The fault lamp of a small actuator sits on a circuit board inside a black plastic case. Its light has to be seen from outside without letting splashes in.

- Case wall above the lamp: 1.1 mm thick, with a 2.0 mm hole. The hole's inner edge is bevelled to 2.6 mm.
- Inside, the wall is flat for 2.2 mm each way from the hole's centre along the case.
- The circuit board lies 2.0 mm below the wall.
- The outside should be smooth, with nothing standing proud.
- It must not be possible to push the piece out from inside or in from outside in normal handling. It carries no other load.
- -10 to 60 C; 5,000 a year.

It must be clear and survive a knock, so I choose polycarbonate, moulded as one round piece.

A 1.9 mm stem fills the 2.0 mm hole with 0.05 mm of play a side. It is 1.1 mm long, the same as the wall, so it ends flush; a 0.1 mm bevel helps it into the hole. Inside, a 3.4 mm flange stops it from passing outward and gives a ring for adhesive. The bevel round the hole holds the surplus. The bond resists a push from outside and seals the joint.

The flange fits the 4.4 mm flat. At 1 mm thick it is easy to gate on its rim, away from the face that is seen, and it leaves 1.0 mm above the board for the lamp.

CAD program (CadQuery, mm):

```python
"""Lamp window."""

import cadquery as cq

PLAY = 0.1  # of the stem in its hole, on the diameter
WINDOW_D, WINDOW_FLANGE_D, WINDOW_T, WINDOW_L = 2, 3.4, 1, 1.1
END_PLAY = 0.1

stem = (WINDOW_D - PLAY) / 2
window = (
    cq.Workplane("XY")
    .circle(WINDOW_FLANGE_D / 2)
    .extrude(-WINDOW_T)
    .union(cq.Workplane("XY").circle(stem).extrude(WINDOW_L))
    .faces(">Z")
    .chamfer(END_PLAY)
)

result = window
```
